Spectators' drapes and cables can come close to an airship's propellers. Each propeller needs a round guard that stops contact from the side, and a 40 N push towards the centre must not close it onto the blades.

Datum is the propeller's axis and, along it, the rear face of the supports, measured forwards. Blade tips run at 127 mm radius, and the blades lie between 30 and 41 mm. The retaining nut and its stud reach 50 mm. Three supports, 120° apart, one of them on the side of the gondola, offer faces at 147 mm radius, 12 mm wide and 42 mm long, and are 9 mm thick inwards from there. Each takes two 2.2 mm tapping screws from outside, at 22 and 36 mm. A separate stiffening lip will be fitted round your front edge.

The guard tilts with the propeller on the end of a long tube, so weight counts. Knocks are certain. Four a year, without moulds.

Knocks rule out brittle plastics, and four a year rule out moulding. I use 1.5 mm polycarbonate sheet: a strip about 928 mm long is routed with its screw holes, since a laser chars this plastic, then rolled warm round a former and welded at a butt seam.

The inside radius of 147 mm meets the supports and leaves 20 mm to the blade tips. At the supports, which stand 9 mm inwards beside the blades, only 11 mm is left. The strip is 70 mm wide. It starts at the supports' rear face, covers the blades and runs 20 mm past the stud, so a cable drawn across the front meets the edge first.

Six 2.6 mm holes take the screws, in pairs, so that each support also keeps the ring from twisting. The seam lies on the side away from the gondola, midway between two supports and clear of every screw.

The ring weighs about 117 g. Whether ring and lip together hold 40 N with the gap still open has to be tested.

CAD program (CadQuery, mm):

```python
"""Guard ring. A strip rolled round z, with its butt seam on +x. The front edge is at z = 0, the rear edge, level with the supports' rear face, at z = 70."""

import cadquery as cq

CLEAR_SMALL = 2.6
RING_RADIUS, RING_WALL, RING_LENGTH, RING_SLIT = 147, 1.5, 70, 0.1
RING_SCREW_AT = (22, 36)
ARM_ANGLES = (60, 300)
CLIP_ANGLE = 180
FOOT_ANGLES = (*ARM_ANGLES, CLIP_ANGLE)

ring = (
    cq.Workplane("XY")
    .circle(RING_RADIUS + RING_WALL)
    .extrude(RING_LENGTH)
    .faces(">Z")
    .workplane()
    .hole(2 * RING_RADIUS)
)
ring = ring.cut(
    cq.Workplane("XY").box(2 * RING_RADIUS, RING_SLIT, RING_LENGTH, centered=(False, True, False))
)

screws = (
    cq.Workplane("YZ", origin=(RING_RADIUS, 0, 0))
    .pushPoints([(0, RING_LENGTH - at) for at in RING_SCREW_AT])
    .circle(CLEAR_SMALL / 2)
    .extrude(2 * RING_WALL, both=True)
)
for angle in FOOT_ANGLES:
    ring = ring.cut(screws.rotate((0, 0, 0), (0, 0, 1), angle))

result = ring
```
